Two posts in a robot's chassis guide the columns of its lifting deck. Design the post, which holds one column's bush.

Heights are from the floor plate's top, on the column's axis:
- The column is 24.92 mm in diameter and travels 60 mm. Its lower end is at -1 when lowered and at 59 when raised.
- Its 48 mm head comes down to 101.
- A bought dry bush, 25 × 28 × 40 mm, must surround the column over its full length even when raised.
- The post stands on the floor over a 28 mm hole, and passes through a 40.1 mm hole in a bridge plate between 65 and 70. Both plates are steel and hold it.
- Side force from the column: 0.85 kN.
- The two posts stand 638 mm apart, and their bores must be parallel and at the columns' pitch.
- Yearly need: 400.

The raised column ends at 59, so a 40 mm bush must lie between 59 and 99. That sets the post's height at 99 mm and leaves 2 mm under the column's head.

Drawn S355 tube, 40 mm outside with a 7 mm wall, only has to be sawn to length. Its 26 mm bore already clears the column by half a millimetre all round, so only the top 40 mm needs machining, to 28 mm with a 0.5 mm lead-in for the bush.

The post is welded to floor and bridge, which would pull a finished bore out of line. The bush seats are therefore bored after welding, both posts in one set-up, which gives parallel axes at the right pitch without adjustment.

Beside the bush 6 mm of wall remain. The side force at the post's top acts 29 mm above the bridge: 0.85 kN × 29 mm on 4,775 mm³ is about 5 MPa.

CAD program (build123d, mm):

```python
"""Guide post. A tube in the chassis; both posts are bored in one set-up after welding."""

from build123d import *

LEAD_IN = 0.5
CROSS_BORE = 28
GUIDE_D = 40
GUIDE_WALL = 7
GUIDE_H = 99
GUIDE_BUSH = 40
ON = (Align.CENTER, Align.CENTER, Align.MIN)

with BuildPart() as post:
    Cylinder(GUIDE_D / 2, GUIDE_H, align=ON)
    Hole(GUIDE_D / 2 - GUIDE_WALL)
    with Locations((0, 0, GUIDE_H)):
        CounterSinkHole(CROSS_BORE / 2, CROSS_BORE / 2 + LEAD_IN, GUIDE_BUSH, counter_sink_angle=90)

result = post.part
```
